This upright carries a bench-top robot arm and houses its base drive. Heights are from the bench; x = 0, y = 0 is the arm's axis.

- Foot at z 8, over a Ø77.96 spigot 2 high. Seven M4 screws enter 8.5 mm from below at radius 43.25: 0, 45, 90, 135, 225, 270 and 315°.
- Drive flange Ø90 sits at z 112; its Ø77.96 body and plugs hang 71 mm below.
- Twelve M3 screws enter 7.5 mm at radius 42, every 30° from 15°. A 3 mm dowel at 90° enters 3.8 mm.
- Outside flush with a Ø95 band above.
- A connector plate, 50 wide, lies against x −40.5 from z 8 to 49. M20 and M12 sockets pass at y 8 and −13, z 28. M3 screws enter 6 mm at y ±20.5, z 13 and 39.
- Load: 107 Nm of tilt or twist. White, indoors; 1,000 a year.

The neighbours ask for a round tube with true ends, so I turn it from 6061-T6, then mill, drill and paint it, with bore, ends and threads masked: a coat of 0.05 would take 0.1 off the bore. The bore is 78, which gives the drive and the spigot 0.04 of play. With the Ø95 outside that leaves a wall of 8.5, enough for the M3 threads at radius 42 with 4 mm of metal outside them.

The connector plate needs a flat at x −40.5. At its middle only 1.5 mm remains over the bore, too little for socket threads, so the sockets pass through clear holes of 21 and 13 and the plate must hold them. The plate's own screws sit at y ±20.5, where the wall is still 7.3 thick and takes an M3 thread.

The plate is 41 high and stands on the base flange at z 8, so it reaches z 49. A recess that ended there too would leave no play at all for tolerances or paint, and the plate wouldn't surely go in. So the recess over the flat runs up to z 49.5, which gives the plate 0.5.

The top threads are 8.5 deep and the foot threads 9.5, each 1 mm more than the screws enter. The dowel hole is 3.02 wide and 4.5 deep, so the dowel can't hold the drive off its rim.

The model, in FreeCAD:

```python
"""Column."""

import math

import FreeCAD as App
import Part
from FreeCAD import Vector

J1_Z = 112
EDGE = 0.3
LEAD_IN = 0.5
PITCH = {2: 0.4, 2.5: 0.45, 3: 0.5, 4: 0.7, 6: 1}


def spaced(count, first=0):
    return tuple(first + 360 * k / count for k in range(count))


FLANGE_T = 4.5
DOWEL_HOLE = 3.02
DOWEL_L = 8
RIM_DOWEL_ANGLE = 90


class BIG:
    skin = 95
    gear = 90
    gear_w = 18
    ring_screws = spaced(12, 15)
    ring_screw_l = 30
    stator = 70

    ring_r = gear / 2 - 3
    ring_top = FLANGE_T + gear_w
    body = stator + 8


BASE_T = 8
COLUMN_R, COLUMN_SCREWS, COLUMN_SCREW_L, COLUMN_SEAT = 43.25, (0, 45, 90, 135, 225, 270, 315), 12, 4.5
BLOCK_X = -40.5
BLOCK_T = 10
BLOCK_H = 41
BLOCK_PLAY = 0.5  # above the connector plate, for tolerances and paint
BLOCK_ROOF = 5
BLOCK_SCREWS = [(y, BASE_T + (BLOCK_H - BLOCK_ROOF) / 2 + z) for y in (-20.5, 20.5) for z in (-13, 13)]
SOCKET_Z, POWER_SOCKET, SIGNAL_SOCKET = 28, (8, 20), (-13, 12)  # y and thread, pitch 1

UP = Vector(0, 0, 1)
DOWN = Vector(0, 0, -1)
FORWARD = Vector(1, 0, 0)


def polar(r, angle, z=0):
    return Vector(r * math.cos(math.radians(angle)), r * math.sin(math.radians(angle)), z)


def circle_of(r, angles, z=0):
    return [polar(r, a, z) for a in angles]


def chamfered(corners):
    """An outline of (diameter, z) or (diameter, z, chamfer) as points (radius, z)."""
    points, out = [(c[0] / 2, c[1]) for c in corners], []
    for k, c in enumerate(corners):
        p = points[k]
        if len(c) == 2:
            out.append(p)
        else:
            out += [tuple(a + (b - a) * c[2] / math.dist(p, q) for a, b in zip(p, q)) for q in (points[k - 1], points[(k + 1) % len(points)])]
    return out


def half_section(corners):
    points = [Vector(r, 0, z) for r, z in chamfered(corners)]
    return Part.Face(Part.makePolygon(points + points[:1]))


def drill(part, places, direction, d, depth):
    """Holes into the part, each from its place along the direction."""
    return part.cut([Part.makeCylinder(d / 2, depth, at, direction) for at in places])


def tap_drill_depth(thread, depth):
    return depth + 3 * PITCH[thread]


def tap(part, places, direction, thread, depth):
    """Blind threads, with the tap drill's hole under them."""
    part = drill(part, places, direction, thread, depth)
    return drill(part, places, direction, thread - PITCH[thread], tap_drill_depth(thread, depth))


def ring_thread(s):
    return s.ring_screw_l - s.ring_top + 1


RIM_DOWEL_DEPTH = DOWEL_L - FLANGE_T + 1
COLUMN_OUTLINE = [(BIG.body, BASE_T, LEAD_IN), (BIG.skin, BASE_T, EDGE), (BIG.skin, J1_Z, EDGE), (BIG.body, J1_Z, LEAD_IN)]
COLUMN_THREAD = COLUMN_SCREW_L - BASE_T + COLUMN_SEAT + 1

column = half_section(COLUMN_OUTLINE).revolve(Vector(0, 0, 0), UP, 360)
column = column.cut(Part.makeBox(BLOCK_T, BIG.skin, BLOCK_H + BLOCK_PLAY, Vector(BLOCK_X - BLOCK_T, -BIG.skin / 2, BASE_T)))
for y, thread in (POWER_SOCKET, SIGNAL_SOCKET):
    column = drill(column, [Vector(BLOCK_X, y, SOCKET_Z)], FORWARD, thread + 1, BLOCK_T)
column = drill(column, [Vector(BLOCK_X, y, z) for y, z in BLOCK_SCREWS], FORWARD, 3, BLOCK_T)
column = tap(column, circle_of(BIG.ring_r, BIG.ring_screws, J1_Z), DOWN, 3, ring_thread(BIG))
column = drill(column, circle_of(BIG.ring_r, [RIM_DOWEL_ANGLE], J1_Z), DOWN, DOWEL_HOLE, RIM_DOWEL_DEPTH)
column = tap(column, circle_of(COLUMN_R, COLUMN_SCREWS, BASE_T), UP, 4, COLUMN_THREAD)

result = column
Part.show(result)
```
